- Stiffener inside a tall box column; six stand 940 mm apart. They keep the section square, and the walls are set up against them for welding.
- Inside of the column: 486 wide (x) by 277 deep (y). Datum is the centre of that section, y toward the back.
- The back wall goes on last and can't be welded to the stiffener.
- Weld beads may run down the inside corners, up to 10 mm wide.
- Two hanging chain loops pass through, at x = ±32, each 33 wide. Their strands lie at y = -95 and y = +61, and are 24 deep. A 14 mm cable passes too.
- Guide rollers outside press up to 43 kN sideways on the front wall's edge, at any height.
- Dry, painted. 120 a year.

Because the walls are clamped against this plate, its outline is the full 486 x 277 mm, and the accuracy of a laser cut sets the column's width. S355 matches the walls. The corners are cut back 15 mm to clear the long weld beads.

The opening is a compromise. The front chain strand reaches y = -107, so the hole must come close to the front wall. I make it 280 x 233 mm with 40 mm corner radii, which leaves 9 mm in front of the chain and a 22 mm strip of plate at front and back. Sideways there is more room: the chains need about 97 mm of the 280, and the cable passes beside them. The side borders stay 103 mm wide, which gives the frame stiff uprights.

The roller force enters the front wall almost in its own plane, so the plate mainly has to hold the shape; 10 mm is enough to weld to and stays flat.

The model, in OpenSCAD:

```openscad
// Diaphragm. Open in the middle for the slack chains and the supply cable.

$fn = 96;

column_w = 510;
column_d = 305;
face_t = 16;
wall_t = 12;
core_w = column_w - 2 * wall_t;
core_d = column_d - face_t - wall_t;
diaphragm_t = 10;
corner_chamfer = 15;
opening_w = 280;
opening_d = core_d - 44;
opening_r = 40;
eps = 0.01;

// A rectangle with chamfered corners, centred on the origin.
module chamfered_rectangle(width, height, c) {
    x = width / 2;
    y = height / 2;
    polygon([
        [x, y - c], [x - c, y], [c - x, y], [-x, y - c],
        [-x, c - y], [c - x, -y], [x - c, -y], [x, c - y]
    ]);
}

module rounded_rectangle(width, height, radius) {
    offset(r = radius)
        square([width - 2 * radius, height - 2 * radius], center = true);
}

difference() {
    linear_extrude(diaphragm_t)
        chamfered_rectangle(core_w, core_d, corner_chamfer);
    translate([0, 0, -eps])
        linear_extrude(diaphragm_t + 2 * eps)
            rounded_rectangle(opening_w, opening_d, opening_r);
}
```
